A lift runs on two vertical profile rails on a welded column. This part makes a true seat for the right-hand rail. The left rail is the datum, and the right one is aligned by running the carriage along it before its screws are tightened.

Requirements:
- It goes on the face of a 100 × 100 mm steel tube with 18 mm corner radii. The tube ends 1,035 mm above the rail's lower end, under a 15 mm cap plate that is flush with its face.
- The rail is 34 mm wide and 1,120 mm long. Its centreline is 2 mm from the tube's, toward the machine's middle.
- Fourteen M8 screws, the first 40 mm from the rail's lower end, then every 80 mm. They reach 13 mm beyond the rail's base.
- A guide block pulls the rail off its seat with 4.3 kN in normal work.
- Yearly need: 60.

A welded tube is neither flat nor straight enough for a profile rail, so the seat has to be machined after welding. I use S235 flat bar, sawn to the rail's 1,120 mm and welded on with 3 mm to spare. That is milled off once the column is complete, leaving 15 mm.

The thickness comes from the screws: 13 mm of thread is 1.6 diameters, and their tips stop 2 mm short of the tube. The holes are tapped after welding too, so they follow the milled face.

The tube's flat is only 64 mm wide between its corner radii. At 70 mm the pad bridges it, and its edges form a groove with the radii for the weld. There is no locating shoulder, because this rail has to find its own line from the carriage.

The pad is welded to the cap too, and its top 70 mm stands free above it. The last screw sits 30 mm up that free end. Even if this screw took the whole 4.3 kN, the pad would bend at 4,300 × 30 / (70 × 15² / 6) = 49 MPa, far below S235's 235 MPa, and give about 0.01 mm.

The part in build123d (millimetres):

```python
"""Rail pad, laid on its back: y runs up the column, and z = 0 is the milled face.

The origin is on the rail's centreline at its lower end; the machine's middle is toward -x.
"""

from build123d import *

GUIDE_X = 243
RAIL_Z0 = 1050
RAIL_L = 1120
RAIL_SCREW_Z = [RAIL_Z0 + 40 + 80 * k for k in range(14)]
PAD_T = 15
PAD_W = 70
PAD_OUT = 280


def block(x, y, z, mode=Mode.ADD):
    """A box between pairs of coordinates; a single number is a size about zero."""
    spans = [sorted(s) if isinstance(s, tuple) else (-s / 2, s / 2) for s in (x, y, z)]
    with Locations(tuple((a + b) / 2 for a, b in spans)):
        Box(*(b - a for a, b in spans), mode=mode)


def holes(d, points=((0, 0),)):
    """Holes right through, along z."""
    with Locations(*points):
        Hole(d / 2)


with BuildPart() as part:
    block((PAD_OUT - GUIDE_X - PAD_W, PAD_OUT - GUIDE_X), (0, RAIL_L), (-PAD_T, 0))
    holes(8, [(0, z - RAIL_Z0) for z in RAIL_SCREW_Z])

result = part.part
```
